We need the upright of the stand that carries a picking arm. It joins a round top plate, 660 mm across and 25 thick, to a floor plate 860 mm across, with 855 mm between their facing sides. Both plates are mild steel.

A cable duct and two hose clips bear on its outside, 335 mm from the axis, and are held by M6 screws. Heights are below the top plate's upper face, angles are about the axis:
- duct: +27° and −27°, at 215 and 560 mm
- hose clip: 168°, at 190 mm
- conduit clip: 132°, at 290 mm

Nobody can reach inside once the stand is closed. The worst load is 11 kN m of bending at the foot, with about 5 kN of weight on top. It stands indoors, in dust. Make 600 a year.

The clips and duct fix the outside at 670 mm, so what I choose is the wall. Bending asks little of it: the section modulus is π × 331² × 8 = 2.75 million mm³, so 11 kN m gives 4 MPa.

I take 8 mm for the threads. With no way to hold a nut inside, the six M6 holes are tapped straight through the wall, and 8 mm gives them eight turns.

Pipe is sold at 660 and 711 mm, not at 670. I roll S235 plate to a shell, weld the seam, and tap the holes. Cut to 855 mm, it weighs about 112 kg.

The top plate is 10 mm smaller than the tube, which leaves a 5 mm ledge all round for a fillet weld. At the foot the floor plate stands out 95 mm, so that weld is open too. Paint goes on after welding, with the threads masked.

The model, in CadQuery:

```python
"""Pedestal tube."""

import math
import cadquery as cq

PEDESTAL_H = 900


def polar(r, angle, about=(0, 0)):
    return about[0] + r * math.cos(math.radians(angle)), about[1] + r * math.sin(math.radians(angle))


def grid(u, v):
    return [(a, b) for a in u for b in v]


TUBE_D, TUBE_WALL = 670, 8
TOP_PLATE_T = 25
FLOOR_PLATE_T = 20
TUBE_H = PEDESTAL_H - TOP_PLATE_T - FLOOR_PLATE_T
DUCT_ANGLE = 27
DUCT_SCREWS = grid((0,), (-215, -560))


def on_tube(angle, lift=0.0):
    return cq.Plane((*polar(TUBE_D / 2 + lift, angle), 0), (*polar(1, angle + 90), 0), (*polar(1, angle), 0))


def tapped(angle, at, size, depth):
    """Tapped holes through the wall, cut at thread size from just outside the tube."""
    lift = 1
    return cq.Workplane(on_tube(angle, lift)).pushPoints(at).circle(size / 2).extrude(-(depth + lift))


TUBE_CUTS = {side: tapped(side * DUCT_ANGLE, DUCT_SCREWS, 6, TUBE_WALL + 0.5) for side in (-1, 1)}
TUBE_CUTS |= {"hose": tapped(168, [(0, -190)], 6, TUBE_WALL + 0.5), "conduit": tapped(132, [(0, -290)], 6, TUBE_WALL + 0.5)}

tube = (
    cq.Workplane("XY")
    .workplane(offset=-TOP_PLATE_T)
    .circle(TUBE_D / 2)
    .circle(TUBE_D / 2 - TUBE_WALL)
    .extrude(-TUBE_H)
)
for holes in TUBE_CUTS.values():
    tube = tube.cut(holes)

result = tube
```
